- Closes the top and front of a cover that drops over a starter battery on an outdoor machine.
- Datum: the mounting plate's top, at the middle of the cover.
- The cover's other three walls are 2 mm mild steel, 236 mm wide and 140 mm deep outside. They stand from z = 5 to 228; the side walls end 69 mm ahead of the datum, and their top front corners are cut off 4 mm at 45 degrees to clear a bend.
- This piece is joined to them for good, and the cover lifts off as one.
- Battery terminals reach z = 193.
- Two 7 mm leads run out forward at about z = 185, some 70 mm right and 40 mm left of the middle. They stay connected while the cover is lifted.
- Rain and splashes from above; no load but a hand.
- Yearly need: 40.

Two open sides that meet at an edge call for one folded sheet. I cut it from 2 mm S235, like the walls it is welded to, and bend it once into a roof and a front. It is 236 mm wide, so its ends come flush with the side walls. The roof's top lies at 230 mm, resting on the walls' 228 mm edges, and its underside clears the terminals by 35 mm.

The leads decide the front. A closed hole would trap them, so the opening runs out through the bottom edge: 170 mm wide and up to z = 210. The cover can then be lifted straight off while both leads stay connected. The outer lead keeps about 10 mm from the opening's side. What remains is a 33 mm leg at each side, which is enough to weld to the side walls, and a 20 mm band under the roof.

CAD program (build123d, mm):

```python
"""Battery box lid."""

import math
from build123d import *

THIN = 2
BOX_W = 236
BOX_D = 142
BOX_H = 230
ADD = Mode.ADD
CUT = Mode.SUBTRACT
UP = (0, 0, 1)
RIGHT = (1, 0, 0)
FORE = (0, 1, 0)


def sketch_plane(axis, at):
    """Square to x the sketch is in y, z; square to y in x, z; square to z in x, y."""
    return {"x": Plane.YZ.offset(at), "y": Plane.XZ.offset(-at), "z": Plane.XY.offset(at)}[axis]


def push(sketch, axis, a, b, mode):
    extrude(sketch, amount=b - a, dir={"x": RIGHT, "y": FORE, "z": UP}[axis], mode=mode)


def outline(corners):
    """A face from corners (u, v) or (u, v, radius)."""
    points, turns = [Vector(*c[:2]) for c in corners], []
    for k, p in enumerate(points):
        a, b = (points[k - 1] - p).normalized(), (points[(k + 1) % len(points)] - p).normalized()
        r, half = (corners[k][2] if len(corners[k]) > 2 else 0), math.radians(a.get_angle(b)) / 2
        turns.append((p + a * (r / math.tan(half)), p + (a + b).normalized() * (r / math.sin(half) - r),
                      p + b * (r / math.tan(half))) if r else (p,))
    with BuildSketch() as face:
        with BuildLine():
            for turn, following in zip(turns, turns[1:] + turns[:1]):
                if len(turn) == 3:
                    ThreePointArc(*turn)
                if (following[0] - turn[-1]).length > 1e-6:
                    Line(turn[-1], following[0])
        make_face()
    return face.sketch


def prism(axis, a, b, shape, mode=ADD):
    """Extrudes a face, or a list of corners, from a to b."""
    face = outline(shape) if isinstance(shape, list) else shape
    with BuildSketch(sketch_plane(axis, a)) as sketch:
        add(face)
    push(sketch.sketch, axis, a, b, mode)


def oblong(u0, u1, v0, v1, r=0):
    return [(u0, v0, r), (u1, v0, r), (u1, v1, r), (u0, v1, r)]


def fold(axis, a, b, path, t, r):
    """Bent sheet: path is one face, the thickness lies to its left, r is the inside radius unless a corner has its own."""
    points = [Vector(*p[:2]) for p in path]
    ways = [(q - p).normalized() for p, q in zip(points, points[1:])]
    near, far = [], []
    for k, p in enumerate(points):
        before, after = ways[max(k - 1, 0)], ways[min(k, len(ways) - 1)]
        q = p + Vector(UP).cross(before + after) * (t / (1 + before.dot(after)))
        inside, left = (path[k][2] if len(path[k]) > 2 else r), before.cross(after).Z > 0
        bent = 0 < k < len(ways)
        near.append((p.X, p.Y, (inside + t * left) * bent))
        far.append((q.X, q.Y, (inside + t * (not left)) * bent))
    prism(axis, a, b, near + far[::-1])


x, y = BOX_W / 2, BOX_D / 2
with BuildPart() as part:
    fold("x", -x, x, [(y, 5), (y, BOX_H), (-y, BOX_H)], THIN, 2)
    prism("y", y - THIN, y, oblong(-85, 85, -10, 210, 8), CUT)  # way for the leads

result = part.part
```
